A robot's wrist hangs on a flat reducer, which has to be centred on one prong of the forearm and clamped to it. Distances are from the prong's outer face. The prong is aluminium, 6.5 mm thick here, with a 30 mm H7 bore and eight 4.5 mm holes on a 44 mm circle. The reducer's output lies against its inner face and has the same bore and eight M4 threads. Inside, a 21 mm hub turns at up to 7,240 rpm; the reducer's bore ends 10.5 mm behind the datum. A pulley rim 34 mm across runs 6.7 mm in front. The joint passes 37 N m at peak. Each robot takes one, 3,000 a year, under a closed cover.

One flanged sleeve can do both jobs. Its spigot, 29.96 mm across, passes through the prong and 2.5 mm into the reducer, so both bores sit on one turned diameter. It ends 1.5 mm short of the bore's floor. The 24 mm bore leaves 1.5 mm round the turning hub.

The flange is 54 mm across and 3 mm thick. It spreads the pressure of eight M4 screw heads, which would otherwise bear on aluminium. The heads stay 1.6 mm clear of the pulley's rim. With 5 kN in each screw and a friction of 0.15, the joint holds 8 × 5000 × 0.15 × 0.022 = 132 N m, over three times the peak.

The sleeve's wall is only 3 mm, so it is turned from 42CrMo4, and the holes are drilled afterwards.

The part in CadQuery (millimetres):

```python
"""B pivot. Heights are distances from the forearm's middle plane: the prong's outer face is at z = 52, and +z points out of it, toward the pulley."""

import cadquery as cq

PLAY = 0.04  # off the shaft, at pilots and slip fits
LEAD_IN = 0.5
CLEAR = {4: 4.5}

POCKET_Y = 52
PRONG_Y = 45.5
PIVOT_D, PIVOT_FLANGE_D, PIVOT_FLANGE_T = 30, 54, 3
B_OUTPUT_SCREWS = 8, 44  # count, circle diameter

B_INPUT_Y = PRONG_Y - 3

count, circle_d = B_OUTPUT_SCREWS

# flange
pivot = (
    cq.Workplane("XY", origin=(0, 0, POCKET_Y))
    .circle(PIVOT_FLANGE_D / 2)
    .extrude(PIVOT_FLANGE_T)
    .edges("%CIRCLE")
    .chamfer(LEAD_IN)
)

# journal
pivot = (
    pivot.faces("<Z")
    .workplane()
    .circle((PIVOT_D - PLAY) / 2)
    .extrude(POCKET_Y - (B_INPUT_Y + 0.5))
    .faces("<Z")
    .edges()
    .chamfer(LEAD_IN)
)

# bore
pivot = (
    pivot.faces(">Z")
    .workplane()
    .hole(24)
    .edges(cq.selectors.RadiusNthSelector(0))
    .chamfer(LEAD_IN)
)

# screw holes
result = (
    pivot.faces(">Z")
    .workplane()
    .polarArray(circle_d / 2, 0, 360, count)
    .hole(CLEAR[4], PIVOT_FLANGE_T + 1)
)
```
